Eight of these hold the two guard plates of a small drone 22 mm apart, which makes 24,000 a year. At each end an M2 screw comes through a 2.2 mm hole in a 2 mm plate and reaches 3 to 4 mm into the post. The nearest propeller's tips sweep a circle of 25.4 mm radius whose centre is 29.4 mm from the post's axis, and need 1.5 mm of air. One post in each craft also has an elastic antenna sleeve with a 3.25 mm bore pushed over its end and along it. The craft weighs 250 g, flies in dry air and hits walls at 1.5 m/s.

Mass counts eight times over, so I want the thinnest bar that still holds an M2 thread well. With 3.5 mm bar, 0.75 mm of wall stays round the thread. At the ends, narrowed to 3.1 mm, that ring is 4.4 mm² in section and bears about 4.4 × 275 = 1.2 kN before it yields, well above the pull of a hand-tightened M2 screw. The blade tips pass 29.4 − 25.4 − 1.75 = 2.25 mm away.

At 24,000 a year this is bar work: 6061-T6, sawn, turned and tapped at both ends. Full thread runs 5 mm deep, more than the screws reach, with the drilled hole going on below it for the tap. The middle stays solid. A lead-in 0.5 mm long narrows each end to 3.1 mm, so the 3.25 mm sleeve starts on it without cutting. Both ends are alike, and the post can't be fitted the wrong way up.

The part in OpenSCAD (millimetres):

```openscad
// Post.

$fn = 96;

M2 = 2.0;
M2_PITCH = 0.4;
M2_CORE = 1.6;
POST_D = 3.5;
POST_L = 22;
POST_THREAD = 5;
POST_LEAD = [0.2, 0.5];  // the lead-in at each end: deep, long

// Half section of a blind M2 hole that opens at z and runs in along way, from the axis out to its mouth.
function tapped_end(z, way) =
    let (drilled = POST_THREAD + 4 * M2_PITCH)
    [
        [0, z + way * (drilled + 0.3 * M2_CORE)],
        [M2_CORE / 2, z + way * drilled],
        [M2_CORE / 2, z + way * POST_THREAD],
        [M2 / 2, z + way * POST_THREAD],
        [M2 / 2, z]
    ];

// Half section of a post's end at z: the tapped hole, and the lead-in outside.
function post_end(z, way) = concat(
    tapped_end(z, way),
    [[POST_D / 2 - POST_LEAD[0], z], [POST_D / 2, z + way * POST_LEAD[1]]]
);

function reversed(points) = [for (i = [len(points) - 1 : -1 : 0]) points[i]];

module post() {
    rotate_extrude()
        polygon(concat(post_end(0, 1), reversed(post_end(POST_L, -1))));
}

post();
```
